On each side of a warehouse robot, a bracket for the plastic housing is screwed to a 10 mm steel side plate, and this piece holds the bracket away from that plate, because a guard moves up and down just above the plate and its screw heads stand 1.2 mm outside the plate's outer face; at least 3 mm must stay free. The plate has M6 threads 9 mm below its top edge, at 55 and 110 mm either side of the robot's mid-length, and a swinging arm 5 mm outside the plate reaches up to 20 mm below that edge. The housing puts less than 10 kg on each side, and 600 pieces are needed a year.

The bracket has to stand off by at least 4.2 mm. A 6 mm strip leaves 4.8 mm to the guard's screw heads. Four loose spacers would do the same, but someone would have to hold them while starting the screws, so one strip is laser cut from S235 and welded to the plate.

The strip is thicker than the 5 mm gap to the swinging arm, so it must stay above the arm. At 18 mm high, with its top flush with the plate's edge, it ends 2 mm above the arm's highest point and has the screws on its middle line. It is 248 mm long, which leaves 14 mm beyond the end holes. The holes are 7 mm, so a strip welded slightly out of place still lets the M6 screws reach their threads.

The model, in OpenSCAD:

```openscad
// Bracket pad. Sets the housing's bracket out from the side plate, clear of the guard.
//
// x runs along the plate. The origin is the strip's middle, on the plate's outer face and 9 below its top edge; z points outward.

$fn = 96;

base_t = 6;
shell_screws_y = [-110, 0, 110];
bracket_pad_h = 18;
bracket_screws_y = [-110, -55, 55, 110];
bracket_half = shell_screws_y[len(shell_screws_y) - 1] + 14;

// Round holes, to be cut from a sketch.
module punch(points, d) {
    for (p = points)
        translate(p) circle(d = d);
}

linear_extrude(base_t)
    difference() {
        offset(r = 3) offset(delta = -3)
            square([2 * bracket_half, bracket_pad_h], center = true);
        punch([for (y = bracket_screws_y) [y, 0]], 7);
    }
```
